A robot's turret turns on a painted cast-iron base, and a rubber face seal closes the gap between them. The seal's lip needs a track to run on.

- Datum: the turning axis, at the flat top of the base's drum.
- The drum's top is a ring from 356 to 392 mm in diameter.
- The lip runs on a circle of 382 mm. Unloaded, it ends 0.7 mm above the drum's top, and it seals when pressed up by about 0.8 mm.
- The turret's skirt turns 14 mm above the drum.
- Speed up to 175°/s, both ways.
- Inside, a drained room round the reducer, which keeps its grease behind seals of its own; outside, hose water and detergent.
- One for each robot, 300 a year.

Unloaded, the lip does not reach the drum, so the track's thickness sets the sealing pressure. A sheet of 1.52 mm lifts the lip by 0.8 mm, as asked.

The lip rubs at 3.05 rad/s × 0.191 m = 0.58 m/s with water on one side. Paint would wear through there and iron would rust, so the ring is bright stainless 304, whose rolled surface serves as the track.

It is laser-cut flat, 360 mm inside and 392 mm outside. The outside is flush with the drum, and the inside stands 2 mm back from its edge. The lip then has 5 mm of track outside it and 11 mm inside.

The rim lies open to the wash and to hands, so it is ground and chamfered 0.4 mm on both edges. The ring has no holes that could leak or cut the lip; it is glued down.

The model, in build123d:

```python
"""J1 wear ring."""

import math
from typing import NamedTuple
from build123d import *

CUT = Mode.SUBTRACT
PITCH = {3: 0.5, 4: 0.7, 5: 0.8, 6: 1.0, 8: 1.25, 10: 1.5, 12: 1.75, 16: 2.0, 20: 2.5, 24: 3.0}
LEAD_IN = 0.5  # chamfer on seats and turned edges
EDGE_BREAK = 0.4  # chamfer on the open cut edges of pieces that are too large to tumble
WEAR_RING = 1.52  # stainless tracks of the face seals


class Reducer(NamedTuple):
    """A cycloidal unit: z = 0 is the seat of its case flange, and its output face lies at z = reach."""
    name: str
    ratio: float
    flange_d: float
    spigot_d: float
    output_d: float
    back: float
    flange: float
    reach: float
    bore: float
    kilos: tuple  # case, output, input


J2_UNIT = Reducer("two-stage cycloidal reducer 320E, 3136 N m, 171:1, with main bearings and seals", 171, 325, 284, 260, 58, 27, 59, 0, (9, 35, 0.33))
J3_UNIT = Reducer("hollow two-stage cycloidal reducer, 1176 N m, 36.75:1, with main bearings and seals", 36.75, 238, 190, 176, 36, 16, 36, 52, (4.5, 12, 1))
J4_UNIT = Reducer("hollow two-stage cycloidal reducer, 490 N m, 32.54:1, with main bearings and seals", 32.54, 204, 176, 166, 12, 20, 45, 48, (2.1, 8.5, 0.3))
BASE_TOP = 172
BASE_DRUM = [(219, -1), (215, 132), (196, BASE_TOP + 4)]
POT_D = 356
CHEEK_D = 340
BARREL_D = 256
J4_D = 218


def outline(points, r=0):
    """A polygon with round corners: r, or the third number of a point."""
    face = Face(Wire.make_polygon([p[:2] for p in points]))
    for p in points:
        if radius := p[2] if len(p) > 2 else r:
            face = face.fillet_2d(radius, [face.vertices().sort_by_distance((*p[:2], 0))[0]])
    return face


def spin(profile, at=Location(), mode=Mode.ADD):
    revolve(at * (Plane.XZ * outline(profile)), Axis.Z.located(at), mode=mode)


def point_length(d, angle=140):
    return d / 2 / math.tan(math.radians(angle / 2))


def tap_drill(m):
    return round(m - PITCH[m] + 0.01, 1)


def pilot_d(cut):
    if cut.kind == "ream":
        return round(cut.d - (0.2 if cut.d <= 13 else 0.5), 1)
    return tap_drill(cut.d) if cut.kind == "tap" else cut.d


def pilot_depth(cut):
    """How deep the drill goes at its full diameter."""
    return cut.depth + {"tap": 2 * PITCH.get(cut.d, 0), "ream": 1}.get(cut.kind, 0)


def machine(cuts):
    tools = []
    for cut in cuts:
        r, depth, pilot, deep = cut.d / 2, cut.depth, pilot_d(cut), pilot_depth(cut)
        if cut.kind == "bore":
            wall = [(r + LEAD_IN, 0), (r, -LEAD_IN), (r, -depth), (0, -depth)]
        elif cut.kind == "spot":
            wall = [(r, 0), (r, -depth), (0, -depth)]
        elif cut.kind == "drill":
            wall = [(r, 0), (r, -depth), (0, -depth - point_length(cut.d, cut.point))]
        elif cut.kind == "ream":
            wall = [(r, 0), (r, -deep), (pilot / 2, -deep), (0, -deep - point_length(pilot, cut.point))]
        else:
            wall = [(r, 0), (r, -depth), (pilot / 2, -depth), (pilot / 2, -deep), (0, -deep - point_length(pilot))]
        tool = Solid.revolve(Plane.XZ * outline([(0, 0), *wall]), 360, Axis.Z)
        tools += [at * tool for at in cut.spots]
    if tools:
        add(tools, mode=CUT)


def turned_piece(profile, cuts=()):
    with BuildPart() as piece:
        spin(profile)
        machine(cuts)
    return piece.part


WEAR_RINGS = {"J1": (POT_D + 4, 2 * BASE_DRUM[2][0]), "J2": (J2_UNIT.flange_d + 2, CHEEK_D), "J3": (J3_UNIT.flange_d + 2, BARREL_D), "J4": (J4_UNIT.flange_d + 2, J4_D + 2)}


def wear_ring_rim(axis):
    r = WEAR_RINGS[axis][1] / 2
    return [(r - EDGE_BREAK, 0), (r, EDGE_BREAK), (r, WEAR_RING - EDGE_BREAK), (r - EDGE_BREAK, WEAR_RING)]


axis = "J1"

r = WEAR_RINGS[axis][0] / 2

result = turned_piece([(r, 0), *wear_ring_rim(axis), (r, WEAR_RING)])
```
